Our customers change grinding wheels often and don't want to true them again. Each wheel stays on its hub, and hub and wheel come off the spindle together. One hub ships with each machine, 1,000 a year.

Places are in mm towards the wheel, from where the spindle's nose is 15 mm across:

- The nose tapers 1:5 and ends at 16, tapped M6 for a cap screw with a 10 mm head.
- The wheel's back belongs at 6. Wheels have a 20 mm bore and a 10 mm back, and weigh up to 0.6 kg.
- In front of the wheel come a washer, 42 x 4 mm, and a nut, M20x1.5 and 8 mm thick.
- The belt pulley's face is at -1.
- A fixed sheet with a 45 mm hole lies from 0 to 1. The hub slides 3 mm each way through it.

It turns at 5,180 rpm with 0.65 N m, and takes 30 N along the axis. The hub must come off without blows to the bearings.

A cone centres the hub without play each time, which is what brings the wheel back true. The hub is turned from C45. It is held by the wheel's seat while the cone is bored and ground, so the two share an axis.

The cone's floor is 1.5 mm beyond the end of the nose, so the hub seats on its taper. A 1:5 taper slopes 0.1 a side, less than a friction of about 0.15, so it sticks. The 7.5 mm floor is therefore tapped M8. The M6 holding screw passes through that thread; an M8 screw in its place presses on the nose and jacks the hub off.

The flange is 42 mm across, which leaves 1.5 mm in the sheet's hole, and backs the wheel from 0.5 to 6 mm. The 19.96 mm seat is 12 mm long and carries the wheel's full back. The thread ends at 30 mm, 2 mm past the nut. An 11 mm counterbore takes the screw's head.

CAD program (build123d, mm):

```python
"""Wheel hub. Comes off the taper with its wheel: an M8 screw in place of the hub screw jacks it off.

The brief's places start at z = -34, where the nose is 15 mm across, and count toward -z.
"""

from math import copysign
from build123d import *

COUNTERBORE = {4: 7.5, 6: 11}
RUN = 0.04
LEAD_IN = 0.5
NOSE_X = (-50, -34)
NOSE_D = 15
NOSE_TAPER = 1 / 5
HUB_X, HUB_FLANGE_D = (-64, -34.5), 42
HUB_SCREW_X, HUB_JACK_D = -59, 8
WHEEL_BORE = 20
WHEEL_X = -40
HUB_THREAD_X = -52
HUB_FLOOR_X = -51.5
Z = Vector(0, 0, 1)
STANDING = (Align.CENTER, Align.CENTER, Align.MIN)


def turned(*profile, mode=Mode.ADD):
    """Revolves the outline (radius, z) about z."""
    with BuildSketch(Plane.XZ) as section:
        Polygon(*profile, align=None)
    revolve(section.sketch, Axis.Z, mode=mode)


def ring(outside, bore, z0, z1, edge=0.4):
    """A ring or plug with its outer edges broken."""
    r = outside / 2
    turned((bore / 2, z0), (r - edge, z0), (r, z0 + edge), (r, z1 - edge), (r - edge, z1), (bore / 2, z1))


def bore(d, mouth, end, lead=LEAD_IN):
    """A hole along z, with a lead-in at its mouth."""
    turned((0, mouth), (d / 2 + lead, mouth), (d / 2, mouth + copysign(lead, end - mouth)), (d / 2, end), (0, end), mode=Mode.SUBTRACT)


def groove(d, depth, z0, z1, flank=0):
    """Round a shaft of diameter d; its side at z1 may slope outward by flank."""
    r = d / 2
    turned((r - depth, z0), (r, z0), (r, z1 + flank), (r - depth, z1), mode=Mode.SUBTRACT)


def relief(d, pitch, shoulder, way):
    """The run-out of an outside thread that lies that way from its shoulder."""
    groove(d, 0.75 * pitch, shoulder, shoulder + way * max(1, 1.5 * pitch), way * 0.75 * pitch)


def boss(d, at, along, length, mode=Mode.ADD):
    with Locations(Plane(at, z_dir=along)):
        Cylinder(d / 2, length, align=STANDING, mode=mode)


def drill(d, at, along, depth):
    boss(d, at, along, depth, Mode.SUBTRACT)


def nose_r(x):
    return (NOSE_D - (NOSE_X[1] - x) * NOSE_TAPER) / 2


tip, back = HUB_X
with BuildPart() as hub:
    ring(HUB_FLANGE_D, 0, WHEEL_X, back)
    boss(WHEEL_BORE - RUN, (0, 0, WHEEL_X), -Z, WHEEL_X - HUB_THREAD_X)  # wheel arbor 20
    turned((0, tip), (WHEEL_BORE / 2 - 1, tip), (WHEEL_BORE / 2, tip + 1), (WHEEL_BORE / 2, HUB_THREAD_X), (0, HUB_THREAD_X))
    relief(WHEEL_BORE, 1.5, HUB_THREAD_X, -1)
    turned((0, back), (nose_r(back) + LEAD_IN, back), (nose_r(back - LEAD_IN), back - LEAD_IN), (nose_r(HUB_FLOOR_X), HUB_FLOOR_X), (0, HUB_FLOOR_X), mode=Mode.SUBTRACT)
    bore(COUNTERBORE[6], tip, HUB_SCREW_X)
    drill(HUB_JACK_D, (0, 0, HUB_SCREW_X), Z, HUB_FLOOR_X - HUB_SCREW_X)

result = hub.part
```
